Each front wheel of a submerged, hydraulically driven cart has its own motor and its own short shaft. Distances run outward from the cart's centreline.

- 1.5 to 16.5: ball bearing, 25 bore.
- 19 to 81: motor rotor, 30 mm keyed bore, centred at 50; key 8 x 7 x 50.
- 83 to 98: second ball bearing, 25 bore.
- 98 to 110: seal sleeve, 24.98 bore, pressed on.
- 110 to 144: wheel hub with a hexagon bore, 21.05 across flats. An M8 screw and washer must clamp it against the sleeve.

The wheel's load is up to 4.9 kN, acting at 98. A stalled motor gives 115 N m. The shaft turns at about 90 rpm both ways. Its outer end stands in seawater, the rest in grease and oil. 24 a year.

The load acts only 7.5 mm outside the second bearing's middle, so bending stays small and the hexagon decides. There, 4.9 kN x 12 mm gives 65 MPa in bending and the stalled motor 63 MPa in shear: about 127 MPa combined. Stainless steel 316 carries that and survives the wet end.

The shaft is turned from both ends, 141.5 mm long. A 30 mm collar between 16.5 and 83 fills the rotor, and its two ends are the shoulders for the bearings. The 25 mm seats are 0.01 over size for a light press fit and are ground in one holding, so both bearings run true.

The keyseat is 50 x 8 and 4 deep, centred at 50. 115 N m at 15 mm radius puts 7.7 kN on it, or 53 MPa on the key's straight flank.

The 21 mm hexagon ends at 143, 1 mm inside the hub, so the washer pulls on the hub and not on the shaft. An M8 thread, 19 deep, takes the screw.

The part in CadQuery (millimetres):

```python
"""Half axle. Runs in two bearings, one each side of the motor that is keyed on its collar."""

import math
import cadquery as cq

PITCH = {5: 0.8, 6: 1, 8: 1.25, 10: 1.5, 12: 1.75, 16: 2}
CORE = {5: 4.2, 6: 5, 8: 6.8, 10: 8.5, 12: 10.2, 16: 14}
BEARING_BORE = 25
BEARING_W = 15
JOURNAL = BEARING_BORE + 0.01
LEAD = 0.5  # lead-in chamfer
DRIVE_FLATS = 21
DRIVE_R = DRIVE_FLATS / math.sqrt(3) - 0.2  # over its blunt corners
WHEEL_OUT = 134
DISH_DEPTH = 8
WEB_IN = 110
WEB_OUT = WHEEL_OUT - DISH_DEPTH
WHEEL_HUB_T = 18
ORBITAL_X = 40
LEG_T = 20
FRONT_MOTOR_X = LEG_T / 2 + ORBITAL_X
INNER_BEARING_X = 1.5
AXLE_D, AXLE_SHOULDER, AXLE_END, AXLE_THREAD = 30, 83, WEB_OUT + WHEEL_HUB_T - 1, 19
AXLE_KEY_W = 8
AXLE_KEY_H = 7
AXLE_KEY_L = 50
AXLE_KEY_SINK = 4


def tap(wp, d, depth):
    """A blind tapped hole, drilled two pitches deeper."""
    return wp.cboreHole(CORE[d], d, depth, depth + 2 * PITCH[d])


def drive_flats(shaft, low, high):
    """Mills the driving hexagon on a shaft's end."""
    waste = (
        cq.Workplane("XY", origin=(0, 0, low))
        .circle(BEARING_BORE)
        .polygon(6, DRIVE_FLATS / math.cos(math.pi / 6))
        .extrude(high - low)
    )
    return shaft.cut(waste)


def keyseat(length, width, depth):
    """A round-ended key or its seat: long in z, standing out along +x from x = 0."""
    return cq.Workplane("YZ").slot2D(length, width, 90).extrude(depth)


def axle_end():
    """Points (r, z) from an axle's collar out to the middle of its end."""
    seat, step = JOURNAL / 2, WEB_IN - LEAD
    return [
        (AXLE_D / 2, AXLE_SHOULDER - LEAD),
        (AXLE_D / 2 - LEAD, AXLE_SHOULDER),
        (seat, AXLE_SHOULDER),
        (seat, step - 1),
        (seat - 0.3, step),
        (DRIVE_R, step),
        (DRIVE_R, AXLE_END - 2),
        (DRIVE_R - 2, AXLE_END),
        (0, AXLE_END),
    ]


def half_axle_section():
    seat, collar = JOURNAL / 2, INNER_BEARING_X + BEARING_W
    return [
        (0, INNER_BEARING_X),
        (seat - 0.4, INNER_BEARING_X),
        (seat, INNER_BEARING_X + 1),
        (seat, collar),
        (AXLE_D / 2 - LEAD, collar),
        (AXLE_D / 2, collar + LEAD),
        *axle_end(),
    ]


axle = (
    cq.Workplane("XZ")
    .polyline(half_axle_section())
    .close()
    .revolve(360, (0, 0, 0), (0, 1, 0))
)
axle = axle.cut(
    keyseat(AXLE_KEY_L, AXLE_KEY_W, AXLE_KEY_H).translate(
        (AXLE_D / 2 - AXLE_KEY_SINK, 0, FRONT_MOTOR_X)
    )
)
axle = drive_flats(axle, WEB_IN - LEAD, AXLE_END)
axle = tap(axle.faces(">Z").workplane(origin=(0, 0, AXLE_END)), 8, AXLE_THREAD)

result = axle
```
